- Task: end the swing of a robot's shoulder in both directions, when the arm runs past its limit.
- Datum: shoulder axis and the outer face of the reducer's flange; angles from the part's middle.
- Flange: 22 mm thick, with 13.5 mm holes at radius 130 mm, ±12°, and M12 threads 26 mm deep in the casting behind. A 12 mm dowel hole lies at 0°, radius 130 mm.
- Room: a ring-shaped channel between radii 115 and 143 mm. The moving arm sweeps past 46 mm above the flange.
- The arm's lug, at radii 119 to 141 mm, reaches down to 16 mm above the flange. It arrives through a plastic buffer, 24 mm wide and 30 mm high, that rests against each end of this part.
- Load: 59 kN along the circle, either way, from 7.7 kN m of peak torque.
- Quantity: 1,000 a year.

This is a short, heavily loaded block, milled from C45 flat bar and blackened.

It is a piece of a ring from radius 118 to 142 mm, so it backs the buffers over their full width and clears both channel walls. Its ends lie along radii, square to the push. It spans 36°, and at 43 mm high it passes 3 mm under the arm.

Two M12 screws of class 10.9 sit in counterbores that leave 25 mm of metal under the heads. Their friction holds about 2 × 55 × 0.15 = 16 kN. The remaining 43 kN goes through a hardened 12 mm dowel, at 43,000/113 = 380 MPa in shear. The dowel is pressed 15 mm into the block, where it bears at 43,000/(12×15) = 240 MPa.

The push acts about 30 mm above the flange and tries to tip the block. That pulls the farther screw with about 25 kN, less than its 55 kN of preload.

The part in CadQuery (millimetres):

```python
"""Shoulder stop."""

import math
import cadquery as cq


def polar(radius, angle, centre=(0, 0)):
    return centre[0] + radius * math.cos(math.radians(angle)), centre[1] + radius * math.sin(math.radians(angle))


TIGHT = 0.03  # interference of a press fit
STOP_DOWEL = (12, 30)  # ISO 8734: diameter and length

STOP_W = 24
radius = 130
half_angle = 18
height = 43
bolts = (-12, 12)  # degrees from the block's middle
dowels = (0,)
grip = 25


def reamed_hole(d, depth):
    """The cutter of a reamed hole that goes up from z = 0, with the drilling that goes before the reamer."""
    core, deep = round(d - 0.2, 1), depth + 0.55
    return (
        cq.Workplane("XZ")
        .polyline([(0, 0), (d / 2, 0), (d / 2, depth), (core / 2, depth), (core / 2, deep), (0, deep + 0.3 * core)])
        .close()
        .revolve(360, (0, 0), (0, 1))
    )


def sector(inside, outside, half_angle):
    """A piece of a ring between two radii, with its middle on +y."""
    start, end = 90 - half_angle, 90 + half_angle
    return (
        cq.Workplane("XY")
        .moveTo(*polar(inside, start))
        .lineTo(*polar(outside, start))
        .threePointArc((0, outside), polar(outside, end))
        .lineTo(*polar(inside, end))
        .threePointArc((0, inside), polar(inside, start))
        .close()
    )


block = (
    sector(radius - STOP_W / 2, radius + STOP_W / 2, half_angle)
    .extrude(height)
    .faces(">Z")
    .workplane(origin=(0, 0, 0))
    .pushPoints([polar(radius, 90 + off) for off in bolts])
    .cboreHole(13, 20, height - grip)
)

# the dowels are pressed into the block, and are renewed with it
dowel_hole = reamed_hole(STOP_DOWEL[0] - TIGHT, STOP_DOWEL[1] / 2 + 0.5)
for off in dowels:
    x, y = polar(radius, 90 + off)
    block = block.cut(dowel_hole.translate((x, y, 0)))

result = block
```
